Under the edge of a coffee counter we want a slim border that hides the frame's top and carries a light line. Two equal pieces go round the counter, meeting at the middle of its sides, so 400 a year.

The counter is an 8 mm plate of 5052 aluminium, 1,130 x 1,280 with R130 corners. Its centre and underside are the datum. The border is fixed permanently to that underside, 6 mm in from the edge all round. A flexible LED strip, 5 wide and 4 high, is bonded underneath; its lower face must be 19 below the datum. The steel frame behind reaches x = ±552.

Nothing but the strip's 60 g hangs on it, but guests will touch it and wipe it.

The border will be welded to a 5052 plate, so it is 5052 too, in temper H32. A flat bar of 15 x 4 mm does it: 19 less the strip's 4 gives the height.

The bar is bent the easy way, over its 4 mm, round two corners of R124 outside. That radius is the counter's 130 less the 6 mm set-back. At 120 mm inside it is thirty times the thickness, gentle for this temper. One piece then covers a whole end and half of each side from about 2.3 m of bar, with no joint at a corner.

The inner face lies at x = 555, 3 mm clear of the frame. Each end stops 0.5 mm short of the middle, which leaves a 1 mm gap between the two pieces for length errors from bending. The underside is plain and flat for the strip's bond. Sharp edges won't do where guests touch and wipe, so the lower outer edge and the outer and lower edges of both sawn ends are broken by 0.5 mm before the bar is welded on. That leaves 3.5 mm of the underside's width for the bond, ample for a strip of 60 g. The inner edges of the ends lie behind the 1 mm gap, where no finger reaches, and are only deburred; the top stays square against the counter.

The model, in CadQuery:

```python
"""Apron. Its lower edge is z = 0 and its top, z = 15, meets the counter's underside; x and y start at the counter's centre."""

import cadquery as cq

WIDTH = 1130
DEPTH = 1280
CORNER = 130
SKIN_INSET = 6
APRON_HIGH = 15
APRON_THICK = 4
APRON_GAP = 0.5
EDGE_BREAK = 0.5  # on the edges that guests can touch


def u_shape(inset, end):
    """The front half of a block that follows the counter's outline, cut off at y = end."""
    front = inset - DEPTH / 2
    return (
        cq.Workplane("XY", origin=(0, front, 0))
        .box(WIDTH - 2 * inset, end - front, APRON_HIGH, centered=(True, False, False))
        .edges("|Z and <Y")
        .fillet(CORNER - inset)
    )


# the edges are broken on a full block, so that the cut leaves the inner ones square
apron = (
    u_shape(SKIN_INSET, -APRON_GAP)
    .edges("<Z or (|Z and >Y)")
    .chamfer(EDGE_BREAK)
    .cut(u_shape(SKIN_INSET + APRON_THICK, 0))
)

result = apron
```
